A small sprung contact sits in a copper pole and must be guided and insulated from it, at 20 V and up to 125 °C. The floor of the pole's pocket is the datum. The pocket is 5 mm wide and 5 mm deep, with a 2 mm slot to one side, and the part must stay in it without help during assembly.

A coil spring, 2.0 mm outside and 1.4 mm inside, stands on this part at 1.9 mm and pushes with up to 3.8 N. Above it slides a 2.1 mm plunger, from 4.0 to 5.35 mm. A 0.4 mm wire runs down the axis and turns out through the slot at 0.8 mm height, sleeved to 1.1 mm; before closing it stands 0.6 mm higher. A wafer lies at 5.6 mm. The yearly number is 20,000.

Glass-filled PPS keeps its shape at 125 °C and moulds precisely at this size. The cup is 4.9 mm across and 5.3 mm high, 0.3 mm short of the wafer. Its 2.3 mm bore gives the plunger 0.1 mm of play all round, with a wall of about 1.3 mm. The outside has 0.5° of draft.

The pocket's tolerance should not decide the fit, so four crush ribs stand 0.05 mm a side over the pocket's size. They run along the top 3 mm, clear of the slot.

A notch in the underside, 1.3 mm wide and 2.2 mm high, lets the wire out. Above the sleeve it leaves 0.85 mm, more than the 0.6 mm it has to move. The notch breaks through the 1.9 mm floor at the centre, which gives the wire its way down. The spring still rests on roughly three quarters of its circle.

The model, in build123d:

```python
"""Guide cup."""

from build123d import *

POCKET_D = 5
CUP_D, CUP_H, CUP_BORE, CUP_FLOOR, CUP_DRAFT = 4.9, 5.3, 2.3, 1.9, 0.5
CUP_NOTCH_W, CUP_NOTCH_H = 1.3, 2.2  # clears the sleeved wire with the spring at its free length
CUP_RIBS, CUP_RIB_R, CUP_RIB_L, CUP_GRIP = 4, 0.3, 3, 0.05
UP = (Align.CENTER, Align.CENTER, Align.MIN)

with BuildPart() as cup:
    with BuildSketch(Plane.XY.offset(CUP_H)):
        Circle(CUP_D / 2)
    extrude(amount=-CUP_H, taper=CUP_DRAFT)
    with BuildSketch(Plane.XY.offset(CUP_H)):  # crush ribs hold it in the pocket
        with PolarLocations(POCKET_D / 2 + CUP_GRIP - CUP_RIB_R, CUP_RIBS, start_angle=180 / CUP_RIBS):
            Circle(CUP_RIB_R)
    extrude(amount=-CUP_RIB_L)
    with Locations((0, 0, CUP_FLOOR)):
        Cylinder(CUP_BORE / 2, CUP_H, align=UP, mode=Mode.SUBTRACT)
    with BuildSketch():  # notch for the gate wire
        SlotCenterPoint((CUP_D / 2, 0), (0, 0), CUP_NOTCH_W)
    extrude(amount=CUP_NOTCH_H, mode=Mode.SUBTRACT)

result = cup.part
```
